Electronics housing on the column of a robot arm. Origin: a point on the column's mounting face; z away from it.

- Column: M6 threads, 14 deep, at (±40, −55) and (±40, −20).
- Free space: x −92 to 120, y −90 to 88, z up to 125. In front of the sockets it stays open beyond y 88, for their plugs.
- Main circuit board: 140 x 80 mm, M3 holes on a 128 x 52 pattern, whose middle lies 8 mm from the board's, toward −y. A small second board stands 20 mm above it.
- Six round panel sockets, thread M12x1.5, hexagon 15; cables arrive from the +y side. Their leads to the board are 50 mm long.
- A flat lid with a foam seal closes the side away from the column.
- Cable screens end on the sockets' metal bodies and need a conducting housing.
- IP65, 0 to 55 °C, oil mist, constant shaking.
- 400 a year; no money for a casting die.

Screens need metal all round, and sockets, board and lid all need threads. A sand-cast A356 box brings the metal for them without a die, and without welds to seal.

It measures 170 x 158 x 96 mm with 5 mm walls and 1.5° draft. The open rim is milled flat for the seal. Four corner bosses take M5 lid screws.

The mounting screws lie under the board. Head and seal reach 11 mm above the column, so the board's four posts end at 16 mm. The box goes on first, then the board.

The board sits toward −y, which leaves about 50 mm to the socket wall for the short leads. The six M12x1.5 holes stand in one row, 22 mm apart and 21 mm up, so each socket faces its own place on the board and the 15 mm hexagons clear each other.

Rough sand-cast skin can't be relied on for IP65, so the sockets' O-rings and the seals under the mounting screws' heads bear on milled spot faces. These are 1 mm deep, 19 mm across round each socket hole outside and 13 mm across round each mounting hole inside. They leave 4 mm of metal.

The part in FreeCAD (millimetres):

```python
"""Converter box."""

import math
import FreeCAD as App
import Part
from FreeCAD import Vector

X, Y, Z = Vector(1, 0, 0), Vector(0, 1, 0), Vector(0, 0, 1)
PITCH = {3: 0.5, 4: 0.7, 5: 0.8, 6: 1, 8: 1.25, 10: 1.5, 12: 1.75, 16: 2, 20: 2.5}
CLEARANCE = {3: 3.4, 4: 4.5, 5: 5.5, 6: 6.6, 8: 9, 10: 11, 12: 13.5, 16: 17.5, 20: 22, 24: 25}
BOX_SIZE = (170, 158, 96)
BOX_WALL = 5
BOARD_Y = -18
BOARD_Z = 16
BOARD_HOLES = [(x, y) for x in (-64, 64) for y in (-34, 18)]
INLET_X = [-55, -33, -11, 11, 33, 55]


def polar(r, angle, u=0, v=0):
    return u + r * math.cos(math.radians(angle)), v + r * math.sin(math.radians(angle))


def belt(circles, z, inset=0):
    """The outline of a rounded rectangle at height z, round its corner circles (x, y, r)."""
    edges = []
    for k, ((x, y, r), after) in enumerate(zip(circles, circles[1:] + circles[:1])):
        start = (180 + 90 * k) % 360
        end = start + 90
        edges.append(Part.makeCircle(r - inset, Vector(x, y, z), Z, start, end))
        edges.append(Part.makeLine(Vector(*polar(r - inset, end, x, y), z), Vector(*polar(after[2] - inset, end, *after[:2]), z)))
    return Part.Wire(edges)


def oblong(u0, u1, v0, v1, r):
    """The corner circles of a rounded rectangle."""
    return [(u0 + r, v0 + r, r), (u1 - r, v0 + r, r), (u1 - r, v1 - r, r), (u0 + r, v1 - r, r)]


def round_end(shape, z, radius):
    """Rounds the edges that lie at height z."""
    return shape.makeFillet(radius, [e for e in shape.Edges if abs(e.CenterOfMass.z - z) < 1e-4])


def pad_z(circles, z0, z1, draft, edge):
    """A block that grows from z0 to z1, drafted, with its far edge rounded."""
    inset = abs(z1 - z0) * math.tan(math.radians(draft))
    block = Part.makeLoft([belt(circles, z0), belt(circles, z1, inset)], True, True)
    return round_end(block, z1, edge)


def drilled(at, out, d, depth):
    """A drill with its point, from just above the mouth of the hole."""
    drill = Part.makeCylinder(d / 2, depth + 0.5, at - out * depth, out)
    return drill.fuse(Part.makeCone(d / 2, 0, 0.3 * d, at - out * depth, -out))


def tapped(at, out, size, length, pitch=None, depth=None):
    pitch = pitch or PITCH[size]
    drill = drilled(at, out, round(size - pitch + 0.01, 1), depth or length + 3 * pitch)
    return drill.fuse(Part.makeCylinder(size / 2, length + 0.5, at - out * length, out))


BOX_SCREWS = [(x, y) for x in (-40, 40) for y in (-55, -20)]
BOX_DRAFT = 1.5
BOX_SPOT = 1  # depth of the spot faces under the seals of sockets and mounting screws
BOX_OUTLINE = oblong(-BOX_SIZE[0] / 2, BOX_SIZE[0] / 2, -BOX_SIZE[1] / 2, BOX_SIZE[1] / 2, 10)
LID_SCREWS = [(x, y) for x, y, _ in BOX_OUTLINE]
POSTS = [(x, y + BOARD_Y) for x, y in BOARD_HOLES]
INLET_WALL = App.Placement(Vector(0, BOX_SIZE[1] / 2, BOX_SIZE[2] + 2), App.Rotation(X, -BOX_DRAFT))
INLETS = [INLET_WALL.multVec(Vector(x, -BOX_SPOT, -77)) for x in INLET_X]  # on their spot faces
INLET_OUT = INLET_WALL.Rotation.multVec(Y)


def box_casting():
    top = BOX_SIZE[2] + 2
    box = pad_z(BOX_OUTLINE, top, 0, BOX_DRAFT, 7)
    box = box.cut(pad_z([(x, y, r - BOX_WALL) for x, y, r in BOX_OUTLINE], top, BOX_WALL, BOX_DRAFT, 2))
    bosses = [round_end(Part.makeCylinder(8.5, 20, Vector(x, y, top - 20)), top - 20, 4) for x, y in LID_SCREWS]
    box = box.multiFuse(bosses).removeSplitter()
    height = BOARD_Z - (BOX_WALL - 1)
    tip = 4.5 - height * math.tan(math.radians(3))
    posts = [Part.makeCone(4.5, tip, height, Vector(x, y, BOX_WALL - 1)) for x, y in POSTS]
    return box.multiFuse(posts).removeSplitter()


rim = Part.makeBox(BOX_SIZE[0] + 20, BOX_SIZE[1] + 20, 3, Vector(-BOX_SIZE[0] / 2 - 10, -BOX_SIZE[1] / 2 - 10, BOX_SIZE[2]))
lid = [tapped(Vector(x, y, BOX_SIZE[2]), Z, 5, 10) for x, y in LID_SCREWS]
column = [drilled(Vector(x, y, 0), -Z, CLEARANCE[6], BOX_WALL + 1) for x, y in BOX_SCREWS]
posts = [tapped(Vector(x, y, BOARD_Z), Z, 3, 8) for x, y in POSTS]
inlets = [tapped(p, INLET_OUT, 12, BOX_WALL + 4, 1.5, BOX_WALL + 7) for p in INLETS]
inlet_faces = [Part.makeCylinder(9.5, 3, p, INLET_OUT) for p in INLETS]
screw_faces = [Part.makeCylinder(6.5, 3, Vector(x, y, BOX_WALL - BOX_SPOT)) for x, y in BOX_SCREWS]

box = box_casting().cut(rim)
for cutter in lid + column + posts + inlets + inlet_faces + screw_faces:
    box = box.cut(cutter)

result = box
Part.show(result)
```
